Closing the back of a mains-powered instrument, this panel carries its inlet, heater relay and fan, and passes cooling air. With x from the centre line, seen from the front, and z up from the bench, it is held to a base by M3 screws at x ±55, z 35, and to two edge strips by 2.9 mm screws at x ±75, z 351.5, between side covers with inner faces at x ±83.3; a top cover is screwed to it with M3 at x ±45, z 351. The inlet snaps into 27.5 × 47.5 mm at x −45, z 130 and needs a 1.5 mm wall; the relay sits at x −40 with M4 screws at z 198.2 and 245.8 and sheds heat into the panel; the 60 mm fan blows out at x −10, z 305, with screws 50 mm apart; a long screwdriver must reach screws at x ±70, z 37, and three M4 earth studs are needed. Quantity: 1,500 a year.

The inlet's catches fix the thickness at 1.5 mm. Steel earths well and draws heat from the relay, so this is DC01 sheet, laser cut, bent and powder coated. Paint would hinder both, so the inner face is masked before coating: a 12 mm circle round each earth stud, with the stud's thread, and 45 mm wide × 60 mm high under the relay. The masks change no shape, so a comment in the program gives them.

Side flanges 12 mm deep turn forward and stiffen the panel. They end 0.5 mm short of the side covers, which makes the panel 165.6 mm wide. A gap of 0.1 mm would be too little: the covers are coated too, and about 0.08 mm of powder on each of the two facing surfaces takes 0.16 mm, before the bends add their own error of some 0.2 mm. Together that is 0.36 mm, so 0.1 mm would fall 0.26 mm short, while 0.5 mm leaves 0.14 mm free. The air openings are slots 4 mm wide, too narrow for a finger. Six behind the fan give about 1,080 mm². Eighteen low down give about 2,960 mm², so the intake does not throttle the fan, and the air crosses the housing from bottom to top.

Fan and top cover screw into clinch nuts in 4.2 mm holes, since 1.5 mm is too thin for a good M3 thread. Two 8 mm holes let the screwdriver through to the front fixings. The earth studs are pressed into the sheet.

CAD program (build123d, mm):

```python
"""Rear panel."""

from build123d import *

HALF, TOP, DEPTH, CORNER = 85.5, 362, 259, 12
FLOOR = 24
BEZEL_SCREWS = [(s * x, z) for x, z in ((70, 37), (50, 332)) for s in (1, -1)]
COVER_T = 1.2
COVER_X = 84.5
COVER_Z = 361
PORT_X, PORT_Z = 75, 351.5  # screw port of the edge strips
CHEEK_T = 1.5
REAR_Y = DEPTH - CHEEK_T
REAR_SCREWS = [(x, 35) for x in (55, -55)]
TOP_SCREWS = [(x, 351) for x in (45, -45)]
INLET_X = -45
INLET_Z = 130
REAR_STUDS = [(x, REAR_Y, z) for x, z in ((-12, 105), (-8, 150), (30, 105))]
RELAY_X, RELAY_Z, RELAY_PITCH = -40, 222, 47.6
FAN_X = -10
FAN_Z = 305
FAN_SCREWS = [(FAN_X + x, FAN_Z + z) for x in (25, -25) for z in (25, -25)]
RELAY_SCREWS = [(RELAY_X, RELAY_Z + s * RELAY_PITCH / 2) for s in (1, -1)]
RIGHT = (1, 0, 0)
BACK = (0, 1, 0)
FRONT = (0, -1, 0)
UP = (0, 0, 1)
BELOW = (Align.CENTER, Align.CENTER, Align.MAX)


def on(point, axis=UP, x=None):
    return Plane(point, x or (BACK if axis[0] else RIGHT), axis).location


def holes(points, axis, d, depth):
    """Holes into a face that looks along axis."""
    with Locations(*[on(p, axis) for p in points]):
        Cylinder(d / 2, depth, align=BELOW, mode=Mode.SUBTRACT)


def flange(corner, out, up, width, height, t, r=None):
    """A square bend and its leg; corner is the middle of the outside corner line."""
    r = r or t
    with BuildPart() as leg:
        with BuildSketch(Plane(corner, out, Vector(out).cross(Vector(up)))):
            with Locations((-r - t, r + t)):
                Circle(r + t)
                Circle(r, mode=Mode.SUBTRACT)
                Rectangle(r + t, r + t, align=(Align.MIN, Align.MAX), mode=Mode.INTERSECT)
            with Locations((0, r + t)):
                Rectangle(t, height - r - t, align=(Align.MAX, Align.MIN))
        extrude(amount=width / 2, both=True)
    return leg.part


# Masked on the inner face before coating: 12 mm circles round REAR_STUDS, with the studs' threads, and 45 wide x 60 high centred on the relay
t, edge = CHEEK_T, COVER_X - COVER_T - 0.5  # room for paint and bends beside the covers
with BuildPart() as panel:
    with BuildSketch(Plane.XZ.offset(-DEPTH)):
        half = [(edge - 2 * t, FLOOR), (edge - 2 * t, TOP - 8.5), (HALF - CORNER, COVER_Z - 4.5)]
        Polygon(*half, *[(-x, z) for x, z in half[::-1]], align=None)
        with Locations((INLET_X, INLET_Z)):
            Rectangle(27.5, 47.5, mode=Mode.SUBTRACT)
        with Locations((FAN_X, FAN_Z), (0, 66)):  # outlet and intake
            with GridLocations(1, 7, 1, 6):
                SlotOverall(46, 4, mode=Mode.SUBTRACT)
        with Locations((0, 66)):
            with GridLocations(100, 7, 2, 6):
                SlotOverall(40, 4, mode=Mode.SUBTRACT)
    extrude(amount=t)
    for s in (1, -1):
        add(flange((s * edge, DEPTH, 183), (s, 0, 0), FRONT, 318, 12, t))
    holes([(x, DEPTH, z) for x, z in REAR_SCREWS + [(PORT_X, PORT_Z), (-PORT_X, PORT_Z)]], BACK, 3.4, t)
    holes([(x, DEPTH, z) for x, z in RELAY_SCREWS], BACK, 4.5, t)
    holes([(x, DEPTH, z) for x, z in TOP_SCREWS + FAN_SCREWS], BACK, 4.2, t)
    holes([(x, DEPTH, z) for x, z in BEZEL_SCREWS[:2]], BACK, 8, t)  # for a long screwdriver
    holes(REAR_STUDS, FRONT, 4, t)

result = panel.part
```
